- Double-acting piston of a small gripper, in a 32 mm aluminium bore; 8 bar, 5 to 60 °C. Datum: its foot, z up.
- Rod: 7.96 mm spigot, 6.2 long, under a collar 13 mm across and 1.5 thick. From below come an M5 button-head screw (head 2.75 high) and a washer 15 × 2.
- Seals: O-ring 27.5 × 2.5 to the bore, O-ring 8 × 1.5 round the spigot.
- Magnet for position switches: split ring 31 × 26 × 3.
- Two rubber stop rings, 22.5 × 16 × 2, one at each end.
- End stops: the bore's flat floor below, a flat nose 25 mm across above. Air enters through the bore wall close to both.
- The jaws grip with the foot 0.74 mm above the floor; nothing may touch the floor there.
- Largest air force 643 N.
- Needed: 3,000 a year.

Acetal is light, and does not scuff the bore if it touches. At 31.7 mm the piston has 0.3 mm of play, of which heat takes 0.11 at 60 °C. It is turned from bar, with rim, grooves and rod hole in one chucking so that they run true.

The seal groove is 27.7 mm across, which squeezes the 2.5 mm cord to 2.15. The magnet sits in a groove of its own above it, with 1.5 mm lands between.

The body is clamped between collar and washer. The collar bears on a ring from 8.6 to 13 mm, so 643 N is about 9 MPa. Screw and washer disappear in a recess 5 mm deep.

The stop rings are pressed into 22 mm recesses, 1.6 mm deep on top and 1.7 below, so they stand out by 0.4 and 0.3 mm. The lower one is then 0.44 mm clear of the floor while the jaws grip. The foot is only 25 mm across for its first 2 mm, which lets air in around it.

CAD program (CadQuery, mm):

```python
"""Piston."""

import cadquery as cq

EDGE_BREAK = 0.3
BORE = 32
PISTON_D = BORE - 0.3  # acetal closes 0.11 of this at 60 C
STOP_D = 25  # the piston's foot and the cover's nose: air gets round both
FOOT_H = 2
LAND = 1.5
SEAL_GROOVE_D, SEAL_GROOVE_W = 27.7, 3.2
SEAL_GROOVE_Z = FOOT_H + LAND
MAGNET_ID = 26
MAGNET_H = 3
MAGNET_GROOVE_W = MAGNET_H + 0.1
MAGNET_GROOVE_Z = SEAL_GROOVE_Z + SEAL_GROOVE_W + LAND
PISTON_H = MAGNET_GROOVE_Z + MAGNET_GROOVE_W + LAND
BUMPER_OD = 22
TOP_RECESS, FOOT_RECESS = 1.6, 1.7  # each bumper gives by the rest, then the piston lands; the lower one is free of the floor with the jaws parallel, even from a thick sheet
SCREW_RECESS_D, SCREW_RECESS = 15.4, 5
SPIGOT_GLAND = 1.2
SPIGOT_GROOVE_W = 2
ROD_HOLE = 8

rim, foot, hole, recess, screw = PISTON_D / 2, STOP_D / 2, ROD_HOLE / 2, BUMPER_OD / 2, SCREW_RECESS_D / 2
piston = (
    cq.Workplane("XZ")
    .polyline([
        (recess, 0), (foot, 0), (foot, FOOT_H), (rim - EDGE_BREAK, FOOT_H), (rim, FOOT_H + EDGE_BREAK),
        (rim, PISTON_H - EDGE_BREAK), (rim - EDGE_BREAK, PISTON_H), (recess, PISTON_H), (recess, PISTON_H - TOP_RECESS),
        (hole + EDGE_BREAK, PISTON_H - TOP_RECESS), (hole, PISTON_H - TOP_RECESS - EDGE_BREAK),
        (hole, SCREW_RECESS + SPIGOT_GROOVE_W), (hole + SPIGOT_GLAND, SCREW_RECESS + SPIGOT_GROOVE_W), (hole + SPIGOT_GLAND, SCREW_RECESS),
        (screw, SCREW_RECESS), (screw, FOOT_RECESS), (recess, FOOT_RECESS),
    ])
    .close()
    .revolve(360, (0, 0), (0, 1))
)
for d, z, width in ((SEAL_GROOVE_D, SEAL_GROOVE_Z, SEAL_GROOVE_W), (MAGNET_ID, MAGNET_GROOVE_Z, MAGNET_GROOVE_W)):
    piston = piston.cut(cq.Workplane("XY").workplane(offset=z).circle(BORE / 2).circle(d / 2).extrude(width))

result = piston
```
